At each end of a row of six AA cells in a toy-sized robot car, one contact passes the current to a lead, and at 40,000 a year it has to fit the same plastic end wall at a plus or a minus end. Taking the cell's axis on the wall's inner face as datum, the wall has a 2.5 mm rivet hole on the axis and a 2 mm hole for the lead 8.1 mm away, at 45 degrees into the bay's lower corner, whose floor is 7.15 mm below the axis; the cell is up to 14.5 mm in diameter, its minus end comes within 4.4 mm of the wall, and a spring presses with about 5 N. The insulated lead is 1.3 mm thick, carries 2 A and briefly 3.3 A, gets tugged during assembly, and must be joined beforehand because soldering heat would melt the wall.

The contact must conduct, bend and take solder, so it is stamped from 0.3 mm brass C260 and nickel plated against tarnish.

A flat pad, 7 mm wide with a 2.6 mm rivet hole, lies on the wall under a pip or a spring. It narrows to a tag 1.2 mm wide, which turns up beside the lead's hole. The lead comes straight through the wall and lies along the tag. Two wings close round its insulation and take the tug, and the bared end is soldered beyond them, before the tab goes in.

The tag uses the bay's empty corner. Its inner face is 7.35 mm from the axis, just outside the largest cell's 7.25. It is 4.2 mm high and so ends short of the minus end at 4.4.

Its section of 0.36 mm² over about 5 mm has a resistance near 0.9 milliohm, which makes 10 mW at 3.3 A.

The part in FreeCAD (millimetres):

```python
"""Contact tab. End contact with an upright tag: its wings are closed round the lead's insulation, and the bared end is soldered beyond them.
The origin is the cell's axis on the wall's inner face; z points from the wall to the cell, and x to the lead's hole."""

import math
import FreeCAD as App
import Part
from FreeCAD import Vector

CONTACT_T = 0.3
CONTACT_W = 7
EYELET_D = 2.5
LEAD_REACH = 8.1
TAG_W, TAG_H, TAG_BEND_R, WING_Z, WING_R, WING_TIP = 1.2, 4.2, 0.25, (1, 2.2), 0.45, 0.5  # the tag ends short of the longest cell's minus end


def outline(points):
    """A face from corners (u, v) or (u, v, radius)."""
    corners = [Vector(p[0], p[1], 0) for p in points]
    stops = []
    for i, p in enumerate(points):
        c = corners[i]
        if len(p) == 2:
            stops.append([c])
            continue
        a = (corners[i - 1] - c).normalize()
        b = (corners[(i + 1) % len(corners)] - c).normalize()
        half = a.getAngle(b) / 2
        setback = p[2] / math.tan(half)
        middle = c + (a + b).normalize() * (p[2] / math.sin(half) - p[2])
        stops.append([c + a * setback, middle, c + b * setback])
    edges = []
    for i, stop in enumerate(stops):
        edges.append(Part.LineSegment(stops[i - 1][-1], stop[0]).toShape())
        if len(stop) == 3:
            edges.append(Part.Arc(*stop).toShape())
    return Part.Face(Part.Wire(edges))


def both_sides(half):
    """A section (r, z) from its upper half."""
    return half + [(p[0], -p[1], *p[2:]) for p in reversed(half)]


TAG_X = LEAD_REACH - WING_R  # the face of the tab's tag on which the lead lies
TAG_BEND_X = TAG_X - CONTACT_T - TAG_BEND_R


def contact_tab_corners():
    """The flat part, up to the bend of its tag."""
    r = CONTACT_W / 2
    return both_sides([(-r, r, r - 0.1), (r - 1, r, 2), (TAG_BEND_X - 0.5, TAG_W / 2), (TAG_BEND_X, TAG_W / 2)])


def wing_slot(radius):
    """An upright slot round the lead, as high as the wings."""
    x, y, z = LEAD_REACH, TAG_W / 2, WING_Z[0]
    face = Part.Face(Part.Wire([
        Part.LineSegment(Vector(x + radius, -y, z), Vector(x + radius, y, z)).toShape(),
        Part.Arc(Vector(x + radius, y, z), Vector(x, y + radius, z), Vector(x - radius, y, z)).toShape(),
        Part.LineSegment(Vector(x - radius, y, z), Vector(x - radius, -y, z)).toShape(),
        Part.Arc(Vector(x - radius, -y, z), Vector(x, -y - radius, z), Vector(x + radius, -y, z)).toShape(),
    ]))
    return face.extrude(Vector(0, 0, WING_Z[1] - WING_Z[0]))


t, r = CONTACT_T, TAG_BEND_R
tab = outline(contact_tab_corners()).extrude(Vector(0, 0, t))
tab = tab.cut(Part.makeCylinder((EYELET_D + 0.1) / 2, t))

tag = outline([(TAG_BEND_X - 1, 0), (TAG_X, 0, r + t), (TAG_X, TAG_H), (TAG_X - t, TAG_H), (TAG_X - t, t, r), (TAG_BEND_X - 1, t)])
tag = tag.extrude(Vector(0, 0, TAG_W))
tag.rotate(Vector(0, 0, 0), Vector(1, 0, 0), 90)
tag.translate(Vector(0, TAG_W / 2, 0))
tab = tab.fuse(tag).removeSplitter()

gap_x, gap_y = 2 * t + 0.1, TAG_W - 2 * WING_TIP
gap = Part.makeBox(gap_x, gap_y, WING_Z[1] - WING_Z[0], Vector(TAG_X + 2 * WING_R - gap_x / 2, -gap_y / 2, WING_Z[0]))
wings = wing_slot(WING_R + t).cut(wing_slot(WING_R)).cut(gap)

result = tab.fuse(wings).removeSplitter()
Part.show(result)
```
